An operating panel hangs on the side of a test machine: an upright steel plate, 340 mm high, 210 wide and 5 thick. Its rear needs a cover over the terminals.

Measure down from the plate's mid-height, and sideways from its edge at the machine.
- The plate has M4 threads 163 mm above and below the middle, at 45 and 180 mm sideways.
- A touch screen reaches 27 mm behind the plate, from 135 mm above the middle to 55 below, and from 51 to 179 mm sideways.
- Three switch blocks, up to 40 mm across and 45 deep, sit 122 mm below the middle, at 48, 90 and 165 mm sideways. At the same height a wire loops out to 61.5 mm behind the plate.
- Three leads, 5 to 6 mm thick, leave straight down through M12 glands with 17 mm nuts.
- Keep the first 15 mm beside the machine free for the panel's foot.
- All circuits are 24 V; the room is clean and dry.
- 20 a year, removable with simple tools.

At twenty a year a drawn or moulded cover is out of the question, so this is one blank of 1.5 mm DC01 sheet, laser-cut, folded into a tray and powder-coated.

The tray is 304 mm high, 182 wide and 90 deep. It starts 22 mm from the machine, which leaves the foot free. Its upper and lower walls end in 18 mm lips, with 4.5 mm holes over the plate's threads; four screws hold it. The leads run through its glands, so the gland caps are loosened before it is drawn off, to let the leads slide; clamped, the short ones would pull at the switches' terminals. Each lead needs 100 mm of slack below the tray for this. The two side walls stop 0.5 mm short of the plate, so that only the lips seat.

The glands' depth sets the tray's depth. Their 12.5 mm holes are in the lower wall, 71 mm behind the plate. A 17 mm nut then stays clear of the wire loop, which reaches as deep as the nut's nearest corner but lies 20 mm higher, and its outer side clear of the back. They sit at 90, 115 and 165 mm sideways, in line with two of the switches and the screen.

The corners are left unwelded, since the room is dry and the voltage low.

The model, in CadQuery:

```python
"""Console back. A tray over the screen's and the buttons' terminals; the leads leave through glands in its lower wall.

X points down from the plate's mid-height, Z sideways from the plate's edge at the machine, and Y to the rear from
the plate's front face, so that the tray seats at Y = 5.
"""

import cadquery as cq


def both(size):
    return (-size, size)


def grid(xs, ys):
    return [(x, y) for x in xs for y in ys]


CLEARANCE = {3: 3.4, 4: 4.5, 5: 5.5, 6: 6.6, 8: 9}
SHEET_T, BEND_R = 1.5, 1.5
BEND_OUT = BEND_R + SHEET_T
HOOD_SEAM = 0.5
CONSOLE_T = 5
SCREEN_AT = (-40, 115)
STOP_BUTTON_AT, RESET_BUTTON_AT, RELEASE_BUTTON_AT = grid([122], (165, 90, 48))
BACK_W, BACK_Z, BACK_D, BACK_LIP = 304, (22, 204), 90, 18  # the console's back cover
BACK_SCREWS = grid(both(BACK_W / 2 + 11), (45, 180))
CONSOLE_LEADS, CONSOLE_GLAND_Y, CONSOLE_GLAND_HOLE = (SCREEN_AT, STOP_BUTTON_AT, RESET_BUTTON_AT), 76, 12.5
CONSOLE_GLANDS = [(CONSOLE_GLAND_Y, z) for _, z in CONSOLE_LEADS]


def rounded(body, middles, r):
    """The body with the edges that have these midpoints filleted."""
    edges = [body.edges(cq.selectors.NearestToPointSelector(p)).val() for p in middles]
    return body.newObject(edges).fillet(r)


t, (near, far), end = SHEET_T, BACK_Z, BACK_W / 2
lip, back, tip = CONSOLE_T, CONSOLE_T + BACK_D, BACK_W / 2 + BACK_LIP
middle = (near + far) / 2

# the back with the lower and upper walls and their lips
hat = (
    cq.Workplane("XY")
    .workplane(offset=near + BEND_OUT)
    .polyline([
        (-tip, lip), (-end + t, lip), (-end + t, back - t), (end - t, back - t), (end - t, lip), (tip, lip),
        (tip, lip + t), (end, lip + t), (end, back), (-end, back), (-end, lip + t), (-tip, lip + t),
    ])
    .close()
    .extrude(far - near - 2 * BEND_OUT)
)
hat = rounded(hat, [(x, back, middle) for x in both(end)] + [(x, lip, middle) for x in both(end - t)], BEND_OUT)
hat = rounded(hat, [(x, back - t, middle) for x in both(end - t)] + [(x, lip + t, middle) for x in both(end)], BEND_R)

# the back with the side walls
seam = CONSOLE_T + HOOD_SEAM
sides = (
    cq.Workplane("YZ")
    .polyline([
        (seam, near), (back, near), (back, far), (seam, far),
        (seam, far - t), (back - t, far - t), (back - t, near + t), (seam, near + t),
    ])
    .close()
    .extrude(BACK_W / 2 - BEND_OUT, both=True)
)
sides = rounded(sides, [(0, back, near), (0, back, far)], BEND_OUT)
sides = rounded(sides, [(0, back - t, near + t), (0, back - t, far - t)], BEND_R)

screw_holes = (
    cq.Workplane("XZ", origin=(0, CONSOLE_T, 0))
    .pushPoints(BACK_SCREWS)
    .circle(CLEARANCE[4] / 2)
    .extrude(-t)
)
gland_holes = (
    cq.Workplane("YZ", origin=(BACK_W / 2, 0, 0))
    .pushPoints(CONSOLE_GLANDS)
    .circle(CONSOLE_GLAND_HOLE / 2)
    .extrude(-t)
)

result = hat.union(sides).cut(screw_holes).cut(gland_holes)
```
